The wheels of a dredging robot's track turn between a fixed inner plate and a removable outer plate, both 8 mm thick, with 112 mm between their faces. While the side cover and its long bolts are off for tensioning, this part must hold the outer plate firmly at that distance. On the part's axis the outer plate has an 11 mm hole for an M10 x 25 bolt, tightened to about 25 kN, and the inner plate is solid. The belt's guide horns pass 33 mm above the axis. It lives in wet mud; 240 are needed a year.

The length is given: 112 mm, faced square, because it sets the gap. The inner plate has no hole here, so I weld that end and tap only the other. That leaves one bolt to undo, from outside.

Bright bar of 20 mm in S235 welds well and needs no turning on its diameter. With 1 mm chamfers the end face is 18 mm across, and the plate's hole takes 11 of it. 25 kN on the remaining 160 mm² is 157 MPa, below the yield of 235. The top of the bar stays 23 mm under the horns.

The bolt reaches 17 mm into the post. I tap 22 mm deep, so it never bottoms before it clamps. The long engagement suits the soft steel. It is painted with the chassis.

The part in CadQuery (millimetres):

```python
"""Frame post."""

import cadquery as cq

FRAME_GAP = 112
FRAME_POST_TAP = 22
FRAME_POST = [(9, 0), (10, 1), (10, FRAME_GAP - 1), (9, FRAME_GAP)]


post = (
    cq.Workplane("XZ")
    .polyline([(0, 0), *FRAME_POST, (0, FRAME_GAP)])
    .close()
    .revolve(360, (0, 0, 0), (0, 1, 0))
    .faces(">Z")
    .workplane(origin=(0, 0, FRAME_GAP))
    .hole(2 * 5, FRAME_POST_TAP)
)

result = post
```
